- The moving carrier of a tip stripper, under a pipetting head. Two rods push it down 7.5 mm; springs return it.
- Datum: centre of the nozzle field, on the pump block's flat underside, where the plate rests.
- Nozzles: 48, 2.8 mm across, 4 × 12 at 4.5 mm; the plate slides along them.
- Rods: 35 mm to each side. Their 4 mm shoulders end at the datum, with M3 threads below.
- Underneath it carries a brass stripper, 18.8 × 54.8 mm, 1.8 mm thick at its middle and with 3 mm holes for the nozzles, and four bronze combs that reach 13.4 mm fore and aft and 31.4 mm to the sides. All must conduct to it, to take static from the tips.
- A finger must be able to push it down from the right. The head cover's outer side is 40 mm out there, its lower edge 8.5 mm up.
- Stripping loads the rods with 150 N together. Eight tips come off at a time, the two middle rows of four last.
- Wiped with ethanol; 200 a year.

Stripper and combs need a joint that holds and conducts, so they are soldered on. That decides the material: half-hard C260 brass, 1.2 mm thick, laser cut, bent once and nickel plated.

- **Outline:** 30 × 77 mm, which gives all four combs a seat and takes in both rods.
- **Holes:** 3.2 mm throughout. Round the nozzles they leave 0.2 mm a side. At the rods they pass the M3 thread but not the 4 mm shoulder, so a nut clamps the plate against it.
- **Strength:** each rod pushes with 75 N, 7.6 mm outside the stripper's end. There the plate bends with 75 × 7.6 = 570 N mm, or 570 / (30 × 1.2² / 6) = 79 MPa. Between the rods the soldered stripper stiffens it, but the middle is still worse off: the last eight tips press 2.25 mm from the centre, and the moment is 75 × 32.75 = 2456 N mm. Across a row of holes 17.2 × 1.2 mm of plate and 6.8 × 1.8 mm of stripper are left. Together they have 23.1 mm⁴, with the neutral axis 1.16 mm below the plate's top, so the plate bears 2456 × 1.16 / 23.1 = 123 MPa. Half-hard C260 yields at about 360 MPa; annealed sheet, at about 100 MPa, would stay bent.
- **Tab:** 16 mm wide, it passes under the cover's edge and turns up 0.3 mm outside the cover, where a finger can press on it. Its upper corners are cut off by 2 mm.

CAD program (CadQuery, mm):

```python
"""Comb plate. It carries the stripper and the combs; the turned-up tab lets a finger push it down.
z = 0 lies at the nozzles' ends, so the datum on the pump block's underside is at z = 13; x points to the front, y to the right."""

import cadquery as cq

WELL_PITCH = 4.5
NOZZLE_D = 2.8
HEAD_HALF = 39
PUMP_LOW = 13
STRIPPER_RODS = [(0, -35), (0, 35)]
COMB_PLATE_T, COMB_PLATE_W, COMB_TAB_Y, COMB_TAB_W, COMB_TAB_H = 1.2, 30, HEAD_HALF + 2.5, 16, 6.5
COMB_Z = PUMP_LOW - COMB_PLATE_T

side, top, half = HEAD_HALF - 0.5, COMB_Z + COMB_TAB_H, COMB_TAB_W / 2

plate = (
    cq.Workplane("XY", origin=(0, 0, COMB_Z))
    .box(COMB_PLATE_W, 2 * side, COMB_PLATE_T, centered=(True, True, False))
    .edges("|Z")
    .fillet(4)
)

tab = (
    cq.Workplane("YZ")
    .moveTo(side - 1, COMB_Z)
    .lineTo(COMB_TAB_Y - 2 * COMB_PLATE_T, COMB_Z)
    .tangentArcPoint((2 * COMB_PLATE_T, 2 * COMB_PLATE_T))
    .lineTo(COMB_TAB_Y, top)
    .lineTo(COMB_TAB_Y - COMB_PLATE_T, top)
    .lineTo(COMB_TAB_Y - COMB_PLATE_T, COMB_Z + 2 * COMB_PLATE_T)
    .tangentArcPoint((-COMB_PLATE_T, -COMB_PLATE_T))
    .lineTo(side - 1, PUMP_LOW)
    .close()
    .extrude(half, both=True)
    .edges("|Y and >Z")
    .chamfer(2)
)

result = (
    plate.union(tab)
    .copyWorkplane(cq.Workplane("XY", origin=(0, 0, PUMP_LOW)))
    .rarray(WELL_PITCH, WELL_PITCH, 4, 12)
    .hole(NOZZLE_D + 0.4, COMB_PLATE_T)
    .pushPoints(STRIPPER_RODS)
    .hole(NOZZLE_D + 0.4, COMB_PLATE_T)
)
```
